A quadcopter's video transmitter needs a carrier that moves 8 mm fore and aft and locks with one screw. We build 1,000 a year.

Datum: clamp-screw axis at mid-travel, on the floor plate's top face.

- The floor is 2.5 mm thick, with a fore-and-aft slot 22 × 3.4 mm centred on the datum and a 14 × 4 mm vent 8 mm to each side.
- The M3 clamp screw comes from below and stands 5 mm above the floor. It takes a square nut, 5.5 × 5.5 × 1.8 mm, which must stay within reach with the frame upside down.
- Transmitter: M2 on a 20 mm square or M1.6 on a 25.5 mm square.
- Screw ends rise 2 mm above the floor, 16 mm ahead and 11.3 mm to each side, in press nuts 5.6 mm across and 1.5 mm high.
- Posts: 6 mm across, 9 mm ahead and 21 mm to each side; one 9.6 mm across, 24 mm behind.

The transmitter runs hot, and the frame shakes.

The nut has to be caught by undercut latches, which a plain two-part mould cannot release. At 1,000 a year the carrier is printed in PA12 powder, with no tool.

The deck is 31 mm square and 2 mm thick, with both hole patterns. Its underside is 4.5 mm above the floor, so the transmitter's screws pass over the 2 mm screw ends. Slots in the deck lie over the vents. A round notch at the rear clears the tail post at full travel.

Below, a key 14 mm long and 3.15 mm wide runs in the slot; 22 − 14 gives the 8 mm.

The nut sits in a 6 mm pocket on a 2.2 mm floor. Two latches, 0.9 mm thick and 7.5 mm long, reach 0.45 mm over it and let it lift only 0.3 mm. Pushing it in strains them by 1.5 × 0.9 × 0.45 / 7.5² = 1.1%.

The part in build123d (millimetres):

```python
"""Slider."""

from build123d import *

LEAD_IN = 0.3
SQUARE_NUT_W, SQUARE_NUT_H = 5.5, 1.8  # DIN 562
VENT_X, VENT_L, VENT_W = 8, 14, 4  # under the transmitter
SLOT_W = 3.4
SLIDER_W, SLIDER_H, SLIDER_R, DECK_T, RIB_T = 31, 6.5, 2.5, 2, 1.2  # the transmitter's screw heads pass over the screw ends that rise from the floor
HUB_W, HUB_L, HUB_R, NUT_FLOOR, RAIL_X, RAIL_L = 8.8, 19, 1.5, 2.2, 13.8, 15
NUT_POCKET_W, NUT_FLOAT, ROOT_R = SQUARE_NUT_W + 0.5, 0.3, 0.5
LATCH_L, LATCH_T, LATCH_GAP, LATCH_UNDERCUT = 7.5, 0.9, 0.8, 0.6  # two latches keep the nut within the screw's reach, whichever way up the frame lies
BARB_W, BARB_REACH, BARB_LAND = 3, 0.45, 0.5
KEY_L, KEY_W, KEY_H, KEY_GAP = 14, 3.15, 2, 5
VTX_PATTERNS = ((20, 2.2), (25.5, 1.8))  # video transmitter, M2 on 20 x 20 and M1.6 on 25.5 x 25.5
ANTENNA_NOTCH_R, CAMERA_NOTCH_W, CAMERA_NOTCH_R, NOTCH_DEPTH = 6, 10, 1.5, 3

top, under_deck = Plane.XY.offset(SLIDER_H), Plane.XY.offset(SLIDER_H - DECK_T)
wall, tip, catch = NUT_POCKET_W / 2, SQUARE_NUT_W / 2 - BARB_REACH, NUT_FLOOR + SQUARE_NUT_H + NUT_FLOAT
with BuildPart() as slider:
    with BuildSketch(top):
        RectangleRounded(SLIDER_W, SLIDER_W, SLIDER_R)
        with Locations((0, SLIDER_W / 2 + ANTENNA_NOTCH_R - NOTCH_DEPTH)):
            Circle(ANTENNA_NOTCH_R, mode=Mode.SUBTRACT)
        with Locations((0, -SLIDER_W / 2)):
            RectangleRounded(CAMERA_NOTCH_W, 2 * NOTCH_DEPTH, CAMERA_NOTCH_R, mode=Mode.SUBTRACT)
        for side, hole in VTX_PATTERNS:
            with GridLocations(side, side, 2, 2):
                Circle(hole / 2, mode=Mode.SUBTRACT)
        with GridLocations(2 * VENT_X, 0, 2, 1):
            SlotOverall(VENT_L, VENT_W, rotation=90, mode=Mode.SUBTRACT)
    extrude(amount=-DECK_T)
    with BuildSketch(under_deck) as ribs:
        RectangleRounded(HUB_W, HUB_L, HUB_R)
        Rectangle(2 * RAIL_X, RIB_T)
        with GridLocations(2 * RAIL_X, 0, 2, 1):
            SlotOverall(RAIL_L, RIB_T, rotation=90)
        fillet(ribs.vertices().filter_by(lambda v: abs(v.Y) < RIB_T), 2 * ROOT_R)
    extrude(amount=DECK_T - SLIDER_H)
    with BuildSketch():
        SlotOverall(KEY_L, KEY_W, rotation=90)
        Rectangle(HUB_W, KEY_GAP, mode=Mode.SUBTRACT)
    extrude(amount=-KEY_H)
    chamfer(slider.edges().group_by(Axis.Z)[0], LEAD_IN)
    with BuildSketch(Plane.XY.offset(NUT_FLOOR)):
        RectangleRounded(NUT_POCKET_W, NUT_POCKET_W, LEAD_IN)
    extrude(amount=SLIDER_H - NUT_FLOOR, mode=Mode.SUBTRACT)
    with BuildSketch(top):
        with Locations((0, (LATCH_L - wall) / 2)):
            RectangleRounded(2 * (wall + LATCH_T + LATCH_GAP), LATCH_L + wall, LEAD_IN)
    extrude(amount=catch - LATCH_UNDERCUT - SLIDER_H, mode=Mode.SUBTRACT)
    with BuildSketch(Plane.XY.offset(catch)):
        with Locations(*[(sx * (wall + LATCH_T / 2), LATCH_L) for sx in (-1, 1)]):
            Rectangle(LATCH_T, LATCH_L + BARB_W / 2, align=(Align.CENTER, Align.MAX))
    extrude(amount=SLIDER_H - catch)
    with BuildSketch(Plane.XZ):
        Polygon((tip, catch), (wall, catch), (wall, SLIDER_H), (tip, catch + BARB_LAND), align=None)
        mirror(about=Plane.YZ)
    extrude(amount=BARB_W / 2, both=True)
    Hole(SLOT_W / 2)

result = slider.part
```
